The foot of a heavy robot arm: it stands on a carriage plate and holds the reducer on which the arm turns. Datum is the turning axis at the plate, x forward.

Below: M24 threads at (±365, ±250) and (±250, ±365), and 20 mm pins at x 365, y ±130. Above, at z 220: the reducer's face, with a 150 mm spigot and sixteen M16 threads on a 300 mm circle. A loose steel ring of the arm's end stop, 368 mm inside and 448 mm outside, lies on the base's top round the reducer's neck. Inside 290 mm radius everything above z 220 turns; farther out, everything above z 350.

At the rear, at x -540, z 170, an upright 250 x 270 mm connector plate closes the base, with six M6 screws at y ±112, z 48, 170 and 292. Behind it, centred at x -415, hangs a 164 x 104 mm electronics module, its face at z 295, on four M5 screws 144 mm apart in x and 80 mm in y. Cables run from there up through the middle. A 46 mm hose also comes in from the right side.

It takes 12 kNm of twist and 13 kNm of tipping. Coolant drips on it. 40 a year.

The load has to spread from a 300 mm screw circle to bolts 442 mm from the axis, round a hollow full of cables. That is a casting. Forty a year suits sand, and ductile iron takes shock. One core forms the whole inside.

The outside slopes from a foot about 830 mm square to a round top of about 485 mm, with sloping walls of about 15 mm. The top is 30 mm thick under the reducer. Its M16 screws go in from the open underside before the base is set down. The M24 bolts pass through 40 mm pads with spot faces, and bosses beside two of them hold the 20 mm pin holes. The pocket over each pad has a rim up to z 57, behind which coolant would stand 17 mm deep round the bolt's head: a notch 15 mm wide, milled with the spot face, leads out through each rim at z 40. A free-standing pin boss would leave a core only 4 to 7 mm thick at the front wall, which would burn in: each boss runs into the wall, 40 mm wide.

The cable tunnel at the rear rises to z 335, below what swings over it, and above z 220 its front stays outside the 290 mm radius. Its end is the seat for the connector plate. A cored port of about 90 mm in the right wall lets the hose in. It opens upward in the slope, where its mouth is an oval of about 90 x 150 mm, and leaves up to 50 mm beside the hose, where coolant would drip in on the cables. A split rubber boot, clamped on the hose, closes it. The boot's 3 mm flange covers the oval and follows the bend of the slope at z 188, under a 3 mm steel frame in two halves, bent to match and held by six M6 x 12 screws. Their holes are tapped blind in the wall 15 mm outside the port's edge, the lowest two 19 mm, to stay clear of the port's upright side. Boot and frame are asked of the hose's designer. Underside and top carry 4 mm of stock and are milled.

The part in build123d (millimetres):

```python
"""Base."""

import math
from collections import namedtuple
from functools import cache
from build123d import *

STOCK = 4  # on a casting's machined faces
LEAD = 0.5  # lead-in chamfers
BASE_ROWS = [(-STOCK, 832, 60), (36, 828, 60), (188, 600, 160), (224, 470, 230)]
BASE_ROOM = [(-STOCK, 786, 37), (40, 782, 37), (178, 580, 150), (190, 470, 150)]
BASE_TOP = 220
BASE_PORT = (-40, -335)
TUNNEL_X, TUNNEL_Z = -540, 170
TUNNEL_ROWS = [(-STOCK, -270, 380), (310, -300, 290), (335, -325, 240)]
COLUMN_LOW = 290
HUB_T = 34


def along(axis, origin=(0, 0, 0)):
    """A frame at origin whose Z points along the named axis."""
    z, x = {"+X": ((1, 0, 0), (0, 1, 0)), "-X": ((-1, 0, 0), (0, 1, 0)), "+Y": ((0, 1, 0), (1, 0, 0)), "-Y": ((0, -1, 0), (1, 0, 0)), "+Z": ((0, 0, 1), (1, 0, 0)), "-Z": ((0, 0, -1), (1, 0, 0))}[axis]
    return Plane(origin, x, z).location


def spun(profile, place=Location()):
    """The solid that a closed (radius, z) profile sweeps about the Z of place."""
    return Solid.revolve(Face(Wire.make_polygon([(r, 0, z) for r, z in profile])), 360, Axis.Z).moved(place)


def lump(profile, place=Location()):
    """The same for an outline that is closed on the axis."""
    return spun([(0, profile[0][1]), *profile, (0, profile[-1][1])], place)


def rod(d, z0, z1, place=Location()):
    return Solid.make_cylinder(d / 2, abs(z1 - z0), Plane((0, 0, min(z0, z1)))).moved(place)


def block(xs, ys, zs, place=Location()):
    (x0, x1), (y0, y1), (z0, z1) = sorted(xs), sorted(ys), sorted(zs)
    return Solid.make_box(x1 - x0, y1 - y0, z1 - z0, Plane((x0, y0, z0))).moved(place)


def outline(points, r=0, z=0):
    """A closed outline at height z, its corners rounded by r."""
    face = Face(Wire.make_polygon([(x, y, z) for x, y in points]))
    return (face.fillet_2d(r, face.vertices()) if r else face).outer_wire()


def oblong(xs, ys, r=0, z=0):
    return outline([(xs[0], ys[0]), (xs[1], ys[0]), (xs[1], ys[1]), (xs[0], ys[1])], r, z)


def stack(wires, place=Location()):
    return Solid.make_loft(list(wires), ruled=True).moved(place)


def cut(*tools):
    add(list(tools), mode=Mode.SUBTRACT)


THREADS = {3: (0.5, 3.4, 5.5, 2.5, 6.5, 5.5), 4: (0.7, 4.5, 7, 3, 8.5, 7), 5: (0.8, 5.5, 8.5, 4, 9.5, 8), 6: (1, 6.6, 10, 5, 11, 10), 8: (1.25, 9, 13, 6, 15, 13),
           10: (1.5, 11, 16, 8, 18, 16), 12: (1.75, 13.5, 18, 10, 21, 18), 16: (2, 17.5, 24, 14, 26, 24), 20: (2.5, 22, 30, 17, 33, 30), 24: (3, 26, 36, 19, 50, 36)}


class Bolts(namedtuple("Bolts", "m length grip places kind fine", defaults=["ISO4762", 0])):
    """A pattern of screws. Each place lies on the joint face, with Z toward the head, which bears grip above it."""

    def at(self, *frames):
        return self._replace(places=[frame * place for frame in frames for place in self.places])

    @property
    def pitch(self):
        return self.fine or THREADS[self.m][0]

    @property
    def depth(self):
        return math.ceil(self.length - self.grip + 2 * self.pitch)

    def threads(self):
        return [{"male": False, "d": self.m, "pitch": self.pitch, "from": tuple(p.position), "to": tuple((p * Pos(0, 0, -self.depth)).position)} for p in self.places]


def circle(pcd, count, z=0, start=None):
    return spokes(pcd, [(180 / count if start is None else start) + 360 * k / count for k in range(count)], z)


def spokes(pcd, angles, z=0):
    return [Pos(pcd / 2 * math.cos(math.radians(a)), pcd / 2 * math.sin(math.radians(a)), z) for a in angles]


def grid(xs, ys, z=0):
    return [Pos(x, y, z) for x in xs for y in ys]


def both(size):
    return (-size, size)


def clear(bolts, sink=0):
    """Clearance holes, with counterbores or spot faces that rise by sink above the heads' seats."""
    cut(*(rod(THREADS[bolts.m][1], 0, bolts.grip, p) for p in bolts.places))
    if sink:
        cut(*(rod(THREADS[bolts.m][4], bolts.grip, bolts.grip + sink, p) for p in bolts.places))


def tap(bolts, through=0):
    """Tapped holes: through a wall, or blind with the tap drill's run beyond the thread."""
    r, core, end = bolts.m / 2, (bolts.m - bolts.pitch) / 2, bolts.depth + 2 * bolts.pitch
    blind = [(0, 0), (r, 0), (r, -bolts.depth), (core, -bolts.depth), (core, -end), (0, -end - core * math.tan(math.radians(20)))]
    cut(*(rod(bolts.m, -through, 0, p) if through else spun(blind, p) for p in bolts.places))


Reducer = namedtuple("Reducer", "flange pilot depth carrier face bore spigot case_screws carrier_screws ratio rated kg")
REDUCERS = {
    1: Reducer(520, 440, 70, 400, 70, 130, 150, Bolts(16, 45, 22, circle(482, 16)), Bolts(16, 50, 28, circle(300, 16)), 64, 4900, 100),
    2: Reducer(395, 330, 65, 300, 100, 48, 100, Bolts(16, 60, 35, circle(365, 16)), Bolts(16, 60, HUB_T, circle(200, 18)), 265, 7000, 100),
    3: Reducer(325, 270, 55, 246, 85, 48, 100, Bolts(12, 50, 30, circle(300, 16)), Bolts(16, 60, HUB_T, circle(174, 12)), 250, 4900, 57),
    4: Reducer(224, 180, 20, 160, 55, 60, 80, Bolts(8, 35, 20, circle(204, 12)), Bolts(10, 25, 11, circle(130, 12)), 95, 1400, 17),
    5: Reducer(190, 150, 22, 136, 47, 30, 0, Bolts(8, 35, 20, circle(172, 12)), Bolts(10, 30, 14, circle(108, 12)), 103, 1400, 12),
    6: Reducer(170, 132, 35, 118, 45, 30, 63, Bolts(8, 30, 18, circle(152, 12)), Bolts(8, 35, 20, circle(98, 12)), 155, 700, 9),
}
BASE_BOLTS = Bolts(24, 70, 40, grid(both(365), both(250)) + grid(both(250), both(365)), "ISO4017")
BASE_PINS = grid([365], both(130))
# They hold the frame of the hose's boot, below and above the bend of the slope: the way out of the wall, then the place across and up from the bend, 1 off the cast skin.
BOOT_SCREWS = Bolts(6, 12, 5, [Plane((BASE_PORT[0], -300, 188), (1, 0, 0), out).location * Pos(s * x, up, 1)
                               for out, x, up in (((0, -4, 3), 35, -142), ((0, -4, 3), 61, -58), ((0, -36, 65), 25, 19)) for s in (-1, 1)])
A1_SEAT = along("-Z", (0, 0, COLUMN_LOW))
PANEL_SEAT = along("-X", (TUNNEL_X, 0, TUNNEL_Z))
PANEL_T = 6
PANEL_SCREWS = Bolts(6, 16, PANEL_T, grid(both(112), (-122, 0, 122)))
CONVERTER_SCREWS = Bolts(5, 16, 6, grid(both(72), both(40)))
CONVERTER_SEAT = along("-Z", (-415, 0, 295))


def carrier_face(axis, seat):
    return seat * Pos(0, 0, REDUCERS[axis].face)


def seat_bore(d, depth, place):
    """A bore sunk from the face at place, with its lead-in."""
    cut(lump([(d / 2, -depth), (d / 2, -2 * LEAD), (d / 2 + 2 * LEAD, 0)], place))


@cache
def base_skin():
    with BuildPart() as skin:
        add(stack(oblong(both(w / 2), both(w / 2), r, z) for z, w, r in BASE_ROWS))
        add(stack(oblong((TUNNEL_X - 1 - (TUNNEL_ROWS[-1][0] - z) / 50, x), both(w / 2), 14, z) for z, x, w in TUNNEL_ROWS))
        cut(*(lump([(30, BASE_BOLTS.grip + 3), (33, BASE_BOLTS.grip + 6), (38, 200)], p) for p in BASE_BOLTS.places))
    return skin.part


@cache
def base_room():
    with BuildPart() as room:
        add(stack(oblong(both(w / 2), both(w / 2), r, z) for z, w, r in [(-60, 776, 37), *BASE_ROOM]))
        add(stack(oblong((TUNNEL_X + 20, x), both(y), 10, z) for z, x, y in ((-60, -290, 172), (-STOCK, -284, 177), (295, -312, 134))))
        add(stack((oblong(both(95), (-110, 126), 12, z) for z in (-30, 20)), PANEL_SEAT))
        add(stack(oblong((TUNNEL_X - 50 + z / 30, TUNNEL_X), both(220 - z / 30), 0, z) for z in (-STOCK, 350)))  # the core forms the connector plate's seat
        add([lump([(48, 60), (42, 240)], Pos(*BASE_PORT)), lump([(REDUCERS[1].spigot / 2 - 3, 180), (REDUCERS[1].spigot / 2 - 5, 260)])])
        cut(*(lump([(44, -STOCK), (50, 200)], p) for p in BASE_BOLTS.places), *(lump([(21, -STOCK), (25, 200)], p) for p in BASE_PINS),
            *(stack((oblong((4, 50), both(w), 0, z) for z, w in ((-STOCK, 20), (200, 24))), p) for p in BASE_PINS))  # the pins' bosses run into the front wall
    return room.part


with BuildPart() as base:
    add(base_skin())
    cut(base_room())
    cut(block(both(600), both(600), (-10, 0)), rod(580, BASE_TOP, BASE_TOP + 10))
    seat_bore(REDUCERS[1].spigot, 40, Pos(0, 0, BASE_TOP))
    clear(REDUCERS[1].carrier_screws.at(carrier_face(1, A1_SEAT)), sink=10)
    clear(BASE_BOLTS, sink=10)
    cut(*(block((385, 420), (y - 7.5, y + 7.5), (BASE_BOLTS.grip, 60), Rot(0, 0, a)) for a in range(0, 360, 90) for y in both(250)))  # notches that drain the bolts' pockets
    cut(*(rod(20, 0, 26, p) for p in BASE_PINS))
    tap(PANEL_SCREWS.at(PANEL_SEAT))
    tap(CONVERTER_SCREWS.at(CONVERTER_SEAT))
    tap(BOOT_SCREWS)

result = base.part
```
